- Datum: seat on the motor's rear bracket, z = 0, +z backward, seen from behind with y up.
- Job: hold an encoder's LED and circuit board in line with a turning disc, and keep wires off that disc.
- Bracket: pilot 28 mm across, 1.5 mm high; two M3 threads on a 59 mm circle at 0 and 180 degrees.
- Alignment: the whole encoder must be turned by up to 3.5 degrees each way, then fixed.
- Disc: 46 mm across, z = 11.6 to 12.6; tracks at 19 mm radius, read straight below the axis.
- LED: can 4.7 mm across, flange 5.4 mm, two legs; it shines toward +z.
- Board: front face at z = 15.5, 1.6 mm thick; 60 mm across, with flats 25.5 mm from the axis at the top and both sides. Four screw holes on a 54 mm circle at 45 degrees; two locating holes of 2.05 mm at 25.7 mm radius, 240 and 300 degrees. Its sensor bears 0.25 mm of misplacement.
- Cover: 68 mm inside. The encoder lead comes down at the top. Its wires are 0.9 mm thick, the LED's 0.7 mm.
- 20,000 a year, near a warm motor.

So many posts and pockets in one direction call for a moulding. PBT with 30 % glass keeps its size when warm and stays stiff.

The 2 mm plate has a 28.1 mm bore, which turns on the pilot. Two curved slots give 4 degrees each way. The plate is 66 mm across, with a flat at the top for the lead.

Four posts, 15.5 mm high, take 2.2 mm tapping screws in 1.8 mm holes. Two 2 mm pegs beside the sensor, not the screws, locate the board.

The LED sits from below in a tower 10.4 mm high, 1.2 mm short of the disc. Its flange stops on a ledge, where glue holds it, and a slot lets the legs out. A round wall of 24 mm inside radius leaves 1 mm round the disc and ends 0.5 mm under the board, so no wire can reach the glass.

CAD program (build123d, mm):

```python
"""Encoder base. Plate with two slots, a wall round the disc, four posts and two pegs for the board, and a tower for the LED."""

import math
from build123d import *

MOULD_DRAFT = 1
CLEARANCE = {2: 2.4, 3: 3.4, 4: 4.5}
SMALL_LEAD_IN = 0.3
BASE_PILOT_D = 28
BASE_PCD = 59
BASE_D = 66
BASE_T = 2
BASE_BORE = BASE_PILOT_D + 0.1
BASE_FLAT = 25.5  # base and board leave the top free for the lead, and the board leaves the base's screws free
BASE_TRIM = 4  # degrees each way in its slots: more than the 3.5 that the alignment needs
GUARD = (24, 1.3, 0.5)  # a wall round the disc keeps the wires off it: inside radius, thickness, gap to the board
POST_PCD = 54
POST_D = 5.4
POST_H = 15.5
POST_PILOT = (1.8, 6.5)
BOARD_PEG = (2, 3.4)  # two pegs beside the sensor locate the board: peg, its post
BOARD_PEG_R = 25.7
TRACK_R = 19
TOWER_W = 8.6
TOWER_H = 10.4
LED_CAN = (4.7, 4.5)
LED_FLANGE = (5.4, 0.6)
LED_SEAT = 4.4
LED_LEG = (0.45, 2.54, 7)  # wire, spacing, reach
BOARD_T = 1.6
UP = (Align.CENTER, Align.CENTER, Align.MIN)
DOWN = (Align.CENTER, Align.CENTER, Align.MAX)


def lean(height, angle):
    return abs(height) * math.tan(math.radians(angle))


def polar(radius, angle):
    return radius * math.cos(math.radians(angle)), radius * math.sin(math.radians(angle))


POSTS = [polar(POST_PCD / 2, 45 + 90 * k) for k in range(4)]
BOARD_PEGS = [polar(BOARD_PEG_R, a) for a in (240, 300)]


def polygon(points, plane=Plane.XZ):
    """A closed outline, by default a half section (radius, z); a third number rounds that corner."""
    with BuildSketch() as sketch:
        Polygon(*[p[:2] for p in points], align=None)
        for x, y, radius in (p for p in points if len(p) == 3):
            fillet(sketch.vertices().sort_by_distance((x, y, 0))[0], radius)
    face = sketch.face()
    return plane * (face if face.normal_at().Z > 0 else -face)


def flatted_disc(d, flat, angles=(90,)):
    with BuildSketch() as sketch:
        Circle(d / 2)
        for angle in angles:
            with PolarLocations(flat + d / 2, 1, angle):
                Rectangle(d, d, mode=Mode.SUBTRACT)
    return sketch.face()


(pilot, deep), (guard_r, wall, gap), (peg, peg_post) = POST_PILOT, GUARD, BOARD_PEG
slope = lean(POST_H, 0.6 * MOULD_DRAFT)
with BuildPart() as base:
    extrude(flatted_disc(BASE_D, BASE_FLAT + 0.5), amount=BASE_T, taper=MOULD_DRAFT)
    revolve(polygon([(guard_r - slope, 0), (guard_r + wall + slope, 0), (guard_r + wall, POST_H - gap), (guard_r, POST_H - gap)]), Axis.Z)
    with Locations(*POSTS):
        Cone(POST_D / 2 + slope, POST_D / 2, POST_H, align=UP)
        Cone(1.5, 1.3, POST_H - deep - 1.5, align=UP, mode=Mode.SUBTRACT)
        with Locations((0, 0, POST_H)):
            Cone(pilot / 2 - 0.06, pilot / 2, deep, align=DOWN, mode=Mode.SUBTRACT)
    with Locations(*BOARD_PEGS):
        Cone(peg_post / 2 + slope, peg_post / 2, POST_H - gap / 2, align=UP)
        Cylinder(peg / 2, POST_H + BOARD_T + SMALL_LEAD_IN, align=UP)
    chamfer(base.faces().filter_by(Plane.XY).group_by(Axis.Z)[-1].edges(), SMALL_LEAD_IN)
    with BuildSketch():
        with Locations((0, TOWER_W / 2 - TRACK_R)):
            RectangleRounded(TOWER_W, guard_r + wall - TRACK_R + TOWER_W / 2 - 0.4, 1.5, align=(Align.CENTER, Align.MAX))
    extrude(amount=TOWER_H, taper=MOULD_DRAFT)
    Cylinder(BASE_BORE / 2, BASE_T, align=UP, mode=Mode.SUBTRACT)
    with BuildSketch():
        with PolarLocations(0, 2):
            SlotArc(Edge.make_circle(BASE_PCD / 2, start_angle=-BASE_TRIM, end_angle=BASE_TRIM), CLEARANCE[3])
    extrude(amount=BASE_T, mode=Mode.SUBTRACT)
    with Locations((0, -TRACK_R)):
        Cone(LED_FLANGE[0] / 2 + 0.2, LED_FLANGE[0] / 2 + 0.1, LED_SEAT, align=UP, mode=Mode.SUBTRACT)
        Cone(LED_CAN[0] / 2 + 0.2, LED_CAN[0] / 2 + 0.1, TOWER_H, align=UP, mode=Mode.SUBTRACT)
    with BuildSketch():  # the LED's legs leave through this slot
        with Locations((0, -TRACK_R - BASE_D / 4)):
            Rectangle(LED_LEG[1] + 1.6, BASE_D / 2)
    extrude(amount=LED_SEAT - LED_FLANGE[1], taper=MOULD_DRAFT, mode=Mode.SUBTRACT)

result = base.part
```
